The core of a 350 VA autotransformer is laced into a finished coil from eight layers. Each layer is one E-shaped packet and a closing bar of 114 x 19 mm, and every second layer is turned round. Design the E.

- Bobbin: bore 38.4 mm wide and 45.8 mm deep. Its cheeks are 75 mm wide and stand 56.5 mm apart over their outer faces.
- Eight layers make a stack of 45 mm.
- Winding: 418 turns on 220 V, 60 Hz. Peak flux density at most 1.3 T.
- Clamping: four M5 bolts through the stack, on a rectangle 95 mm across and 76 mm along the bobbin's axis, centred on the bobbin. The closing bar takes two of them.
- The case leaves 126 mm across the core.
- Quantity: 24,000 packets a year.

All the flux passes through the tongue, so that comes first. At 38 mm wide it slides into the bobbin with 0.2 mm on each side. With 45 mm of stack, 98% of it steel, the peak is 220 / (4.44 x 60 x 418 x 0.00168 m²) = 1.18 T.

The flux then splits in two. The outer limbs and the back are 19 mm wide, half the tongue, and so run at the same density. The windows are 19 x 57 mm and leave the bobbin 0.5 mm in height.

These proportions waste little steel: two Es stamped mouth to mouth yield two 114 x 19 mm closing bars from their windows.

Each packet is eleven sheets of 0.5 mm electrical steel, thin to limit eddy currents and interlocked in the die. Lacing then takes eight packets in place of 88 loose sheets. The 5.5 mm bolt holes lie in the middle of the back corners, as the flux keeps to their inner side.

The part in build123d (millimetres):

```python
"""E packet."""

from build123d import *

SIDES = (-1, 1)
M5_CLEAR = 5.5
EI, STACK, PACKETS = 114, 45, 8  # 88 sheets of 0.5 at a stacking factor of 0.98
TONGUE, LIMB, WINDOW_H, PACKET = EI / 3, EI / 6, EI / 2, STACK / PACKETS
BOLT_Y, BOLT_Z = (EI - LIMB) / 2, (WINDOW_H + LIMB) / 2

with BuildPart() as packet:
    with BuildSketch():
        with Locations((0, -LIMB / 2)):
            Rectangle(EI, WINDOW_H + LIMB)
        with GridLocations(TONGUE + LIMB, 0, 2, 1):
            Rectangle(LIMB, WINDOW_H, mode=Mode.SUBTRACT)
        with Locations(*[(s * BOLT_Y, -BOLT_Z) for s in SIDES]):
            Circle(M5_CLEAR / 2, mode=Mode.SUBTRACT)
    extrude(amount=PACKET / 2, both=True)

result = packet.part
```
